Two of these hold a small servomotor's plate at a fixed distance from the front wall of a robot's elbow, so that the belt between them runs true. The plate's face is 22 mm from the wall's, and at each place the plate has a slot of 4.5 x 7.5 mm and the wall an M4 thread; the two places are 68 mm apart, with the motor's pulley, 28 mm across its flanges, midway between them. The belt pulls sideways with up to 80 N, and the number needed is 400 a year.

The screw does the holding, so the post only has to keep its length and give the clamp a square seat. A plain sleeve is enough: 22 mm long, 10 mm across, with a 4.5 mm hole for the M4. It is turned and drilled from 6061 bar, and both ends are faced square, because a difference between the two posts would tilt the motor and walk the belt off.

At 10 mm across, inside a small 0.3 mm chamfer, about 53 mm² bear on the wall and 40 on the slotted plate. With 3 kN in the screw that is 75 MPa at most, which the aluminium takes. Friction under two such posts resists far more than the belt's 80 N.

The post's near side is 29 mm from the motor's axis, well clear of the pulley's 14. A threaded post would need a second screw at each place; with a through hole one long screw does both ends.

CAD program (build123d, mm):

```python
"""J4 motor post."""

import math
from build123d import *

X = Vector(1, 0, 0)
Z = Vector(0, 0, 1)
LEAD = 0.5  # lead-in chamfer
PITCH = {3: 0.5, 4: 0.7, 5: 0.8, 6: 1, 8: 1.25, 16: 1.5}
CLEAR = {3: 3.4, 4: 4.5, 5: 5.5, 6: 6.6, 8: 9}


def facing(at, out):
    """The plane through a point that looks along out."""
    return Plane(at, x_dir=Z if abs(out.X) > 0.9 else X, z_dir=out)


ELBOW_FRONT = 236
J4_MOTOR_X, SMALL_PLATE_T = 209, 5
J4_POST = (10, CLEAR[4], ELBOW_FRONT - J4_MOTOR_X - SMALL_PLATE_T)


def turned(profile, plane=Plane.XY):
    """A solid of revolution about the plane's normal, from (radius, height) corners."""
    outline = Wire.make_polygon([(r, 0, z) for r, z in profile])
    return Solid.revolve(Face(outline), 360, Axis.Z).transform_shape(plane.reverse_transform)


def eased(profile, size=LEAD):
    """A profile with a chamfer at each corner that is given as (radius, height, True)."""
    corners = []
    for before, here, after in zip(profile[-1:] + profile, profile, profile[1:] + profile[:1]):
        ends = [Vector(here[:2]) + (Vector(p[:2]) - Vector(here[:2])).normalized() * size for p in (before, after)]
        corners += [(round(p.X, 3), round(p.Y, 3)) for p in ends] if here[2:] else [here]
    return corners


def pilot_drill(holes):
    """Diameter and full depth of the drill that goes before a tap or reamer."""
    if holes.kind.startswith("tap"):
        return round(holes.d - PITCH[holes.d], 2), holes.depth + 3 * PITCH[holes.d]
    return holes.d - 0.2, holes.depth + 1


def drill(*groups):
    for holes in groups:
        r, (sink_d, sink_depth) = holes.d / 2, holes.sink
        profile = [(0, 0), *([(sink_d / 2, 0), (sink_d / 2, -sink_depth)] if sink_d else []), (r, -sink_depth), (r, -holes.depth)]
        if holes.kind in ("tap", "ream"):
            d, depth = pilot_drill(holes)
            profile += [(d / 2, -holes.depth), (d / 2, -depth), (0, -depth - d / 2 * math.tan(math.radians(20)))]
        else:
            profile += [(0, -holes.depth)]
        add([turned(profile, facing(p, holes.out)) for p in holes.at], mode=Mode.SUBTRACT)


def lathed(profile, *holes):
    with BuildPart() as piece:
        with BuildSketch(Plane.XZ):
            add(Face(Wire.make_polygon(profile)))
        revolve(axis=Axis.Z)
        drill(*holes)
    return piece.part


def sleeve_profile(d, hole, length):
    return eased([(hole / 2, 0), (d / 2, 0, True), (d / 2, length, True), (hole / 2, length)], 0.3)


result = lathed(sleeve_profile(*J4_POST))
```
